Six cables and a water hose come down through the saw's swivelling head, which turns 360° each way. The cables twist in a long free run above. At the head's top plate that twist must end, so that none of it passes on below.

You have a 100 mm bore in that plate, with 18 mm of depth between the drive's face above and a screwed-on steel plate below. Their openings are 60 and 64 mm. The cables measure 16, 10, 7, 6, 4 and 4 mm, the hose 22 mm. The hose has a swivel of its own and must not be pinched.

The thickest cable may turn back with about 0.8 N m. Drips from above must be able to drain. Yearly: 60.

A rubber disc that is squeezed along its axis swells inward and grips every cable at once, whatever its size. I cut it from 20 mm EPDM sheet, which stands up to water, and drill it. The steel plate presses it to 18 mm, a squeeze of 10%. The disc is 100.5 mm across, so it already sits tight in the 100 mm bore.

Each cable's hole has the cable's own diameter. The hose's hole is 26 mm and lined with a stainless tube 26 x 1, 26 mm long, with rounded mouths, slipped on before the hose's ends are crimped. The tube's 24 mm bore stays open, leaves the hose free with 2 mm of play and lets drips through.

A plain 24 mm hole would not do that. Rubber keeps its volume: outside the 64 mm opening the squeeze and the tight fit displace about 11 cm³, which pushes the rubber some 3 mm inward all round. The 64 mm core shrinks by 9%, and an open hole in it by at least as much, so a bare 24 mm hole would lose over 2 mm, pinch the hose and shut the drain.

All holes lie within 27 mm of the centre, inside both openings, so no cable touches a steel edge. At least 3.3 mm of rubber remains between neighbours, enough to press on each from all sides. Still to be tested are the grip on the 16 mm cable, against its 0.8 N m, and, with the tube in place, the drain round the hose.

The model, in FreeCAD, without the tube:

```python
"""Yoke gland."""

import FreeCAD as App
import Part
from FreeCAD import Vector

SWIVEL_PILOT = 100
HEAD_LEADS = {  # d and spot; spot is the hole's place from the disc's centre
    "hose": (22, (5, -13)),
    "spindle": (16, (-16, 0)),
    "A power": (10, (17, 5)),
    "A encoder": (7, (-2, 13)),
    "earth": (6, (-16, 15)),
    "laser": (4, (-19, -14)),
    "tilt switches": (4, (-12, -20)),
}
GLAND_GRIP, GLAND_T, GLAND_DRAIN, GLAND_TUBE = 0.5, 20, 2, 1  # the last two are the hose's play, for drips to drain, and the wall of the steel tube that keeps it open; the tube is left out
CENTRE = (0, 0)


def rod(d, z0, z1, spot=CENTRE):
    """A round along z, to be added to or cut from the part that is being built."""
    x, y = spot
    return Part.makeCylinder(d / 2, z1 - z0, Vector(x, y, z0))


# its plate squeezes it in the yoke's bore, so that it grips the cables and ends their twist
gland = rod(SWIVEL_PILOT + GLAND_GRIP, -GLAND_T, 0)
for name, (d, spot) in HEAD_LEADS.items():  # a knife slit from each hole to the rim lets the lead in; the slits are left out
    if name == "hose":
        d += GLAND_DRAIN + 2 * GLAND_TUBE
    gland = gland.cut(rod(d, -GLAND_T - 1, 1, spot))

result = gland
Part.show(result)
```
